When someone puts the emergency handle into a motorised switch, the motor must be cut off. The handle's nose pushes this pin inward, and the pin carries a collar that works a microswitch.

All places are along the axis, from the front end of the hub, positive inward:

- The handle's socket is a 12.4 mm square from −16 to −4 mm. The nose travels to its floor at −4.
- Behind the floor a 4.5 mm bore runs to +10 mm.
- From +10 mm the hub has a 12.1 mm square bore. The next shaft begins at 27.5 mm.
- A 4 mm cross pin, at +13.5 mm when at rest, ties the part to the collar and must sit tight.
- The nose must move it 10 mm; a 4.6 mm spring behind returns it. Against a locked collar, a hand may push with 200 N.
- 500 a year; occasional use, indoors.

Two bores of different size call for a stepped pin, and every section can be round, even in the square bore, so it comes off the lathe complete but for one cross hole.

The front is 4.3 mm in diameter and 24 mm long, from −14 to +10 mm. Its tip stands 10 mm out of the socket's floor, which is exactly the stroke the nose gives it. The tip is chamfered by 0.5 mm.

The body is 11.9 mm in diameter and 7 mm long. Its step rests against the end of the small bore and sets the rest position. Its flat back takes the spring, and 10.5 mm of free way remain before the next shaft. The cross hole is reamed to 3.97 mm to grip the 4 mm pin, with 1.5 mm of metal before and behind it. A push of 200 N puts only 14 MPa on the 4.3 mm stem.

Free-cutting steel suits a slender turned part with so little load. Zinc plating keeps it from rusting in its bore.

CAD program (OpenSCAD, mm):

```openscad
// Sensing pin. Its tip stands in the handle socket.

$fn = 96;

FIT = 0.2;
PRESS = 0.03;
SHAFT_SQ = 12;
HUB_SQ = SHAFT_SQ + 0.1;
KNOB_H = 18;
SPIGOT_L = 10;
SENSOR_D = 4.3;
SENSOR_TIP = 4 - KNOB_H;
SENSOR_BACK = SPIGOT_L + 7;
TIP_CHAMFER = 0.5;
CROSS_PIN = 4;
CROSS_PIN_Y = (SPIGOT_L + SENSOR_BACK) / 2;

// Stem and body, turned about the y axis
module pin() {
    sensor_r = SENSOR_D / 2;
    hub_r = (HUB_SQ - FIT) / 2;
    rotate([-90, 0, 0])
        rotate_extrude()
            polygon([
                [0, SENSOR_TIP],
                [sensor_r - TIP_CHAMFER, SENSOR_TIP],
                [sensor_r, SENSOR_TIP + TIP_CHAMFER],
                [sensor_r, SPIGOT_L],
                [hub_r, SPIGOT_L],
                [hub_r, SENSOR_BACK],
                [0, SENSOR_BACK]
            ]);
}

difference() {
    pin();
    translate([0, CROSS_PIN_Y, 0])
        cylinder(d = CROSS_PIN - PRESS, h = HUB_SQ, center = true);
}
```
